- Closes one end of a twin-cylinder gripper body, guides three 12 mm rods, distributes air and carries the flange load. One per gripper, 3,000 a year.
- Datum: inner face X = 0, centre plane Y, underside Z.
- Rods at (Y, Z) = (±16, 39.5) and (-17, 16.5), in 14 mm bushes 6 and 10 mm long, with 12 x 17 x 4 seals outside. The upper two are racks: their teeth reach X 8.9, so their 6 mm bushes sit at X 10 to 16, on plain rod.
- Bores, 25 mm, at (±17, 16.5), the +Y one blind.
- M5 port on +Y at X 12, Z 30, feeding the blind bore and a duct at (0, 28.5). A duct at (0, 22) feeds the other bore.
- Flange at Z 52: M12 at X 12; M6 at X 6, Y ±25.5; 4 mm pin at X 12, Y -11, free along X.
- Housing threads: M6 at (±31, 39.5), M5 at (0, 8). Dowels, 4 mm, at (±32, 5).
- Side switches pass at Z 21 and 12.
- A jaw closes to X 27. 8 bar, splashes.

The rod guides set the thickness. A 16 mm bush seat, a 1 mm web, a 3 mm seal groove and a 1 mm mouth add up to 21 mm, which leaves 6 mm to the closed jaw. I mill it from 6061-T6 and anodise it, because holes from four faces must agree in position.

One 3 mm feed hole, 14 mm deep, leads into the blind bore. On its way it meets both the port's drilling and the upper cross drilling, so the port supplies bore and duct together. A lower cross drilling joins the other duct to the rod-side bore. Both cross drillings start from +Y and are shut by 4 mm balls in 3.93 mm seats.

The M12 thread is 16 mm deep and runs on as a 9 mm hole, which also takes an M8 from below. The locating slot is 5 x 4 mm, long along X, so it does not fight a round hole at the other end. Wide side slots let the switches slide through.

The model, in FreeCAD:

```python
"""Opening plate. Its port feeds the blind ends of both bores."""

import math
import FreeCAD as App
import Part
from FreeCAD import Vector

EDGE = 0.2  # broken edges
CORNER_R = 0.4  # corners of the outlines
LEAD = 0.3  # lead-in of seats and threads
DRILL_POINT = 140
CORE = {5: 4.2, 6: 5, 8: 6.8, 10: 9, 12: 10.2}  # tap drills
BODY_W, BODY_H, BODY_FLAT, SHOULDER_R = 76, 52, 67, 30
PLATE_T = 21
RACK_Y, RACK_Z = 16, 39.5
PISTON_Y, PISTON_Z = 17, 16.5
SLOT_Y = 32.8
T_SLOT_Z = 21
T_WAY = 7.5
C_SLOT_Z = 12
C_WAY = 4.8
WAY_R = 0.5  # roots of the plates' slots
TIE_Y, TIE_SINK_D, TIE_GRIP = 31, 11, 10  # M6, level with the racks
TIE_CLEAR = 6.4
KEEL_Z = 8
KEEL_CLEAR = 5.3
KEEL_SINK_D = 9.5
KEEL_GRIP = 3.5
DOWEL_Y = 32
DOWEL_Z = 5
DOWEL_FREE = 4.03
DOWEL_WAY = 5
REAM_STOCK, REAM_ROOM = 0.2, 1  # a reamed hole is drilled so much smaller and deeper
MOUNT_X = 12  # M12
MOUNT_TAP, MOUNT_DRILL, MOUNT_THROUGH = 16, 19, 9  # it runs on as an ISO 273 hole for an M8 from below
SMALL_X, SMALL_Y = 6, 25.5  # M6
LOCATE_Y, LOCATE_D, LOCATE_SLOT = 11, 4, 5  # for ISO 2338 pins of 4
SMALL_TAP, SMALL_DRILL, LOCATE_DEEP = 7.5, 9, 4
PORT_X, PORT_Z = 12, 30  # M5 ports to ISO 16030
PORT_TAP, PORT_DRILL = 6, 8
LINK_D, LINK_Z = 3, 29.5  # from a port to its feed hole
FEED_D, FEED_Z = 3, 27.5  # into the top of a bore
RETURN_Y = 7.5  # from the lower cross drilling into a rod end
CROSS_X, UPPER_Z, LOWER_Z = 3.5, 28.5, 21  # cross drillings, shut by balls
CROSS_D, CROSS_PAST = 3.6, 2  # a drilling runs so far past the axis that it meets
BALL_SEAT_D = 3.93
BALL_SEAT = 4
DUCT_D, DUCT_Z = 2.5, (UPPER_Z, 22)  # opening and closing ducts along the housing
BUSH_D = 14
BUSH_SEAT = 16
MOUTH_D = 14
ROD_WAY_D, GLAND_X, GLAND_D, GLAND_W = 12.6, 17, 17, 3  # web and groove of rod seals and wipers
SIDES = (1, -1)
GUIDES = [(RACK_Y, RACK_Z), (-RACK_Y, RACK_Z), (-PISTON_Y, PISTON_Z)]  # rods through an end plate
TIES = [(s * TIE_Y, RACK_Z) for s in SIDES]
DOWELS = [(s * DOWEL_Y, DOWEL_Z) for s in SIDES]
DUCTS = [(0, z) for z in DUCT_Z]
CROSSINGS = [(BODY_W / 2, UPPER_Z, 0), (SLOT_Y, LOWER_Z, -RETURN_Y)]  # mouth's Y, height, Y of the last hole met


def on_end(x, way, spots):
    """Places at (y, z) on a face across X that looks along way."""
    turn = App.Rotation(Vector(0, 0, 1), Vector(way, 0, 0))
    return [App.Placement(Vector(x, y, z), turn) for y, z in spots]


def on_side(x, y, z):
    """A place on a side face, looking outward."""
    turn = App.Rotation(Vector(0, 0, 1), Vector(0, math.copysign(1, y), 0))
    return [App.Placement(Vector(x, y, z), turn)]


def on_top(x, y):
    """A place on the mounting face."""
    return [App.Placement(Vector(x, y, BODY_H), App.Rotation())]


def cut_at(part, places, tools):
    """The part with the tools cut out at each place."""
    for place in places:
        for tool in tools:
            part = part.cut(tool.transformed(place.toMatrix()))
    return part


def hole(d, depth):
    """A plain hole, down from the origin."""
    return [Part.makeCylinder(d / 2, depth, Vector(0, 0, -depth))]


def led_in(d, depth, lead=LEAD):
    """A hole with a 45 degree lead-in."""
    return hole(d, depth) + [Part.makeCone(d / 2, d / 2 + lead, lead, Vector(0, 0, -lead))]


def drilled(d, depth):
    """A blind hole that ends in the drill's point."""
    point = d / 2 / math.tan(math.radians(DRILL_POINT / 2))
    return hole(d, depth) + [Part.makeCone(d / 2, 0, point, Vector(0, 0, -depth), Vector(0, 0, -1))]


def tapped(d, depth, core_depth, lead=LEAD):
    """A blind thread and its core hole."""
    return led_in(d, depth, lead) + drilled(CORE[d], core_depth)


def reamed(d, depth):
    """A blind reamed hole and the drilled room below it."""
    return led_in(d, depth) + drilled(round(d - REAM_STOCK, 1), depth + REAM_ROOM)


def shouldered(width, flat, z0, z1):
    """The outline that body and jaws share: upright sides that curve in to a flat top."""
    drop = math.sqrt(SHOULDER_R**2 - (SHOULDER_R - (width - flat) / 2) ** 2)
    w, r = width / 2, CORNER_R
    shoulder_y, shoulder_z = w - SHOULDER_R, z1 - drop  # centre of the shoulder
    end = math.asin((drop - r) / (SHOULDER_R - r))  # where the shoulder meets the top corner
    corner_y = shoulder_y + (SHOULDER_R - r) * math.cos(end)

    def on_arc(s, y, z, radius, angle):
        return Vector(0, s * (y + radius * math.cos(angle)), z + radius * math.sin(angle))

    def side(s):
        upright = Vector(0, s * w, z0 + r)
        shoulder = Vector(0, s * w, shoulder_z)
        top = on_arc(s, shoulder_y, shoulder_z, SHOULDER_R, end)
        return [
            Part.Arc(Vector(0, s * (w - r), z0), on_arc(s, w - r, z0 + r, r, -math.pi / 4), upright),
            Part.LineSegment(upright, shoulder),
            Part.Arc(shoulder, on_arc(s, shoulder_y, shoulder_z, SHOULDER_R, end / 2), top),
            Part.Arc(top, on_arc(s, corner_y, z1 - r, r, (end + math.pi / 2) / 2), Vector(0, s * corner_y, z1)),
        ]

    bottom = Part.LineSegment(Vector(0, -(w - r), z0), Vector(0, w - r, z0))
    flat_top = Part.LineSegment(Vector(0, corner_y, z1), Vector(0, -corner_y, z1))
    lines = [bottom] + side(1) + [flat_top] + side(-1)[::-1]
    return Part.Face(Part.Wire([line.toShape() for line in lines]))


def plate_outline():
    return shouldered(BODY_W, BODY_FLAT, 0, BODY_H)


def plate_feeds(port_side):
    """Holes from an end plate's inner face into its air drillings: y, z, diameter, depth."""
    holes = {(PISTON_Y, FEED_Z): CROSS_X, (-RETURN_Y, LOWER_Z): CROSS_X, (port_side * PISTON_Y, FEED_Z): PORT_X}
    return [(y, z, FEED_D, x + CROSS_PAST) for (y, z), x in holes.items()] + [(y, z, DUCT_D, CROSS_X + CROSS_PAST) for y, z in DUCTS]


port_side = 1
locate_length = LOCATE_SLOT

plate = plate_outline().extrude(Vector(PLATE_T, 0, 0))
plate = plate.makeChamfer(EDGE, [e for e in plate.Edges if e.BoundBox.XLength < 0.01])

# Switch slots, with round roots and broken edges
for z, width in (T_SLOT_Z, T_WAY), (C_SLOT_Z, C_WAY):
    for s in SIDES:
        y = s * BODY_W / 2
        deep = BODY_W / 2 - SLOT_Y
        slot = Part.makeBox(PLATE_T, 2 * deep, width, Vector(0, y - deep, z - width / 2))
        slot = slot.makeFillet(WAY_R, [e for e in slot.Edges if e.BoundBox.XLength > PLATE_T / 2])
        r = width / 2 + EDGE
        corners = [Vector(0, y + r, z), Vector(0, y, z + r), Vector(0, y - r, z), Vector(0, y, z - r)]
        mouth = Part.Face(Part.makePolygon(corners + corners[:1])).extrude(Vector(PLATE_T, 0, 0))
        plate = plate.cut(slot).cut(mouth)

# Rod guides: bush seat, web, seal groove, mouth
plate = cut_at(plate, on_end(0, -1, GUIDES), led_in(BUSH_D, BUSH_SEAT) + hole(ROD_WAY_D, PLATE_T))
plate = cut_at(plate, on_end(GLAND_X, 1, GUIDES), [Part.makeCylinder(GLAND_D / 2, GLAND_W)])
plate = cut_at(plate, on_end(PLATE_T, 1, GUIDES), led_in(MOUTH_D, PLATE_T - GLAND_X, EDGE))

# Screws and dowels
plate = cut_at(plate, on_end(PLATE_T, 1, TIES), led_in(TIE_SINK_D, PLATE_T - TIE_GRIP, EDGE) + hole(TIE_CLEAR, PLATE_T))
plate = cut_at(plate, on_end(PLATE_T, 1, [(0, KEEL_Z)]), led_in(KEEL_SINK_D, PLATE_T - KEEL_GRIP, EDGE) + hole(KEEL_CLEAR, PLATE_T))
plate = cut_at(plate, on_end(0, -1, DOWELS), reamed(DOWEL_FREE, DOWEL_WAY))

# Mounting face
plate = cut_at(plate, on_top(MOUNT_X, 0), tapped(12, MOUNT_TAP, MOUNT_DRILL) + hole(MOUNT_THROUGH, BODY_H))
for s in SIDES:
    plate = cut_at(plate, on_top(SMALL_X, s * SMALL_Y), tapped(6, SMALL_TAP, SMALL_DRILL))
half, r = (locate_length - LOCATE_D) / 2, LOCATE_D / 2
locate = Part.Wire([
    Part.LineSegment(Vector(-half, -r, 0), Vector(half, -r, 0)).toShape(),
    Part.Arc(Vector(half, -r, 0), Vector(half + r, 0, 0), Vector(half, r, 0)).toShape(),
    Part.LineSegment(Vector(half, r, 0), Vector(-half, r, 0)).toShape(),
    Part.Arc(Vector(-half, r, 0), Vector(-half - r, 0, 0), Vector(-half, -r, 0)).toShape(),
])
plate = cut_at(plate, on_top(MOUNT_X, -LOCATE_Y), [Part.Face(locate).extrude(Vector(0, 0, -LOCATE_DEEP))])
rim = [
    e for e in plate.Edges
    if e.CenterOfMass.z > BODY_H - 0.01
    and abs(e.CenterOfMass.x - MOUNT_X) < locate_length
    and abs(e.CenterOfMass.y + LOCATE_Y) < LOCATE_D
]
plate = plate.makeChamfer(EDGE, rim)

# Air: port, cross drillings with their ball seats, feed holes
plate = cut_at(plate, on_side(PORT_X, port_side * BODY_W / 2, PORT_Z), led_in(5, PORT_TAP) + hole(CORE[5], PORT_DRILL))
plate = cut_at(plate, on_side(PORT_X, port_side * BODY_W / 2, LINK_Z), drilled(LINK_D, BODY_W / 2 - PISTON_Y + CROSS_PAST))
for mouth, z, last in CROSSINGS:
    plate = cut_at(plate, on_side(CROSS_X, mouth, z), led_in(BALL_SEAT_D, BALL_SEAT, EDGE) + drilled(CROSS_D, mouth - last + CROSS_PAST))
for y, z, d, depth in plate_feeds(port_side):
    plate = cut_at(plate, on_end(0, -1, [(y, z)]), drilled(d, depth))

result = plate.removeSplitter()
Part.show(result)
```
